- The outer half of a 50 mm road wheel that runs inside a robot's track. An inner half completes it, and the two are joined for good.
- Datum: the wheel's outer face, depths measured inward along the axis.
- Inner half: its hub ends at depth 19, with a socket 10.45 mm across and 6.5 deep.
- Ball bearing 4 × 9 × 4 mm, outer face at depth 8. A 7 mm sleeve runs inward from its inner ring to a second bearing.
- The axle screw's head, 7 mm across and 4 high, sits on the bearing's inner ring and must not stand out of the wheel.
- Guide horns on the track pass with their near side at depth 10.4.
- The axle clamps both inner rings and the sleeve with about 1,000 N; none of it may reach the balls.
- Wheel load up to 32.5 N. Dusty floors. 20,000 a year.

Because the wheel is split, this half has no undercut: I mould it in ABS with a straight pull and 1° of draft. ABS also welds with solvent, so the joint needs no screws.

The rim is 10 mm wide, which leaves the horns 0.4 mm. A dished web, 1.8 mm thick, and six ribs carry the load to the hub.

The bearing presses into an 8.92 mm seat, 0.08 mm under its size, against a shoulder with a 7.4 mm opening. The seat's 2.9 mm land has no draft, so it grips evenly; the mouth widens to 9.3 mm.

A 10.3 mm spigot, 6 mm long, enters the inner half's socket. The hub's shoulder stops at depth 18.8, 0.2 mm short of the other hub. The halves therefore close on the bearings and sleeve, and the clamp stays in the inner rings.

A flat 0.15 mm deep on the rim keeps the gate's scar below the tread.

CAD program (CadQuery, mm):

```python
"""Outer wheel."""

import math
import cadquery as cq

DRAFT = 1
WHEEL_D, WHEEL_WALL, WHEEL_FILLET = 50, 1.8, 0.5
OUTER_FACE_X, OUTER_RIM_W = 130, 10  # the face, like HUB_JOINT_X, is measured from the robot's middle; the rim's back edge stops the track's guide horns
TYRE_R, TYRE_EDGE, TYRE_STEP = 22.3, 1, 1
GATE_FLAT = 0.15  # keeps the gate's scar below the tread
DISH_R, DISH_RIM, DISH_DEPTH = 21, 1.7, 3.7
PAD_R, PAD_DEPTH = 8.8, 3.2
HUB_HOLES, HUB_HOLE_R, HUB_HOLE_D = 6, 7, 1.4
WHEEL_RIBS, WHEEL_RIB_W, WHEEL_RIB_END = 6, 1, 7.5
BEARING_W = 4
SEAT_D, MOUTH_D, SHOULDER_D, LAND = 8.92, 9.3, 7.4, 2.9  # a seat's land has no draft
OUTER_SEAT = 8
OUTER_HUB_D = 11.8
HUB_JOINT_X = 111
SPIGOT_D = 10.3
SPIGOT_L = 6
JOINT_GAP = 0.2  # the cups close on their bearings and the sleeve, not on each other, so the axle's clamp cannot load the balls
CHAMFER = 0.3


def lean(depth):
    """What the draft takes off a radius over that depth."""
    return depth * math.tan(math.radians(DRAFT))


def wheel_cup(rim_w, hub_d, seat, hub_end):
    """A dished cup with its rim's face at z = 0, and a bearing seat from that side. hub_end: the hub's outline (r, z), from its outside round to its bore."""
    rim_r, back = WHEEL_D / 2, -DISH_DEPTH - WHEEL_WALL
    skirt_r = rim_r - WHEEL_WALL
    tyre_corner = (rim_r - lean(rim_w), 0)
    skirt_corner = (skirt_r - lean(rim_w), -DISH_RIM - WHEEL_WALL + 0.3)
    hub_corner = (hub_d / 2, back)
    outline = [
        (rim_r, -rim_w), tyre_corner, (TYRE_R, 0), (TYRE_R - 0.3, -TYRE_STEP), (DISH_R + 0.3, -TYRE_STEP), (DISH_R, -DISH_RIM),
        (PAD_R + 0.5, -DISH_DEPTH), (PAD_R, -PAD_DEPTH), (MOUTH_D / 2 + CHAMFER, -PAD_DEPTH), (MOUTH_D / 2, -PAD_DEPTH - CHAMFER),
        (SEAT_D / 2, LAND - seat - BEARING_W), (SEAT_D / 2, -seat - BEARING_W), (SHOULDER_D / 2, -seat - BEARING_W), *hub_end[::-1],
        hub_corner, (PAD_R, back), skirt_corner, (skirt_r, -rim_w)]
    section = cq.Sketch().polygon([*outline, outline[0]])
    for corner, radius in ((tyre_corner, TYRE_EDGE), (skirt_corner, WHEEL_FILLET), (hub_corner, WHEEL_FILLET)):
        section = section.reset().vertices(cq.selectors.NearestToPointSelector((*corner, 0))).fillet(radius)
    cup = cq.Workplane("XZ").placeSketch(section.reset()).revolve(360, (0, 0, 0), (0, 1, 0))

    top_w = WHEEL_RIB_W / 2 + lean(WHEEL_RIB_END)
    end_w = WHEEL_RIB_W / 2 + lean(DISH_RIM)
    rib = (
        cq.Workplane("YZ", origin=(hub_d / 2 - 0.5, 0, 0))
        .polyline([(-end_w, -WHEEL_RIB_END), (end_w, -WHEEL_RIB_END), (top_w, -DISH_RIM), (-top_w, -DISH_RIM)])
        .close()
        .extrude(skirt_r - hub_d / 2 + 1)
    )
    rib = rib.intersect(
        cq.Workplane("XZ")
        .polyline([(0, -WHEEL_RIB_END), (rim_r, -WHEEL_RIB_END), (rim_r, -DISH_RIM - 0.5), (PAD_R, back + 0.5), (0, back + 0.5)])
        .close()
        .extrude(WHEEL_RIB_W, both=True)
    )
    for i in range(WHEEL_RIBS):
        cup = cup.union(rib.rotate((0, 0, 0), (0, 0, 1), i * 360 / WHEEL_RIBS))

    gate = (
        cq.Workplane(cq.Plane(origin=(rim_r - GATE_FLAT, 0, -rim_w), xDir=(0, 1, 0), normal=(1, 0, lean(1))))
        .rect(2 * WHEEL_D, 2 * WHEEL_D)
        .extrude(WHEEL_WALL)
    )
    return cup.cut(gate)


joint = OUTER_FACE_X - HUB_JOINT_X - JOINT_GAP
end = joint + SPIGOT_L
wheel = wheel_cup(OUTER_RIM_W, OUTER_HUB_D, OUTER_SEAT, [
    (OUTER_HUB_D / 2 - lean(joint - DISH_DEPTH - WHEEL_WALL), -joint), (SPIGOT_D / 2, -joint), (SPIGOT_D / 2 - lean(SPIGOT_L - CHAMFER), -end + CHAMFER),
    (SPIGOT_D / 2 - lean(SPIGOT_L) - CHAMFER, -end), (SHOULDER_D / 2 + lean(end - OUTER_SEAT - BEARING_W), -end)])
holes = (
    cq.Workplane("XY")
    .polarArray(HUB_HOLE_R, 180 / HUB_HOLES, 360, HUB_HOLES)
    .circle(HUB_HOLE_D / 2)
    .extrude(-end)
)

result = wheel.cut(holes)
```
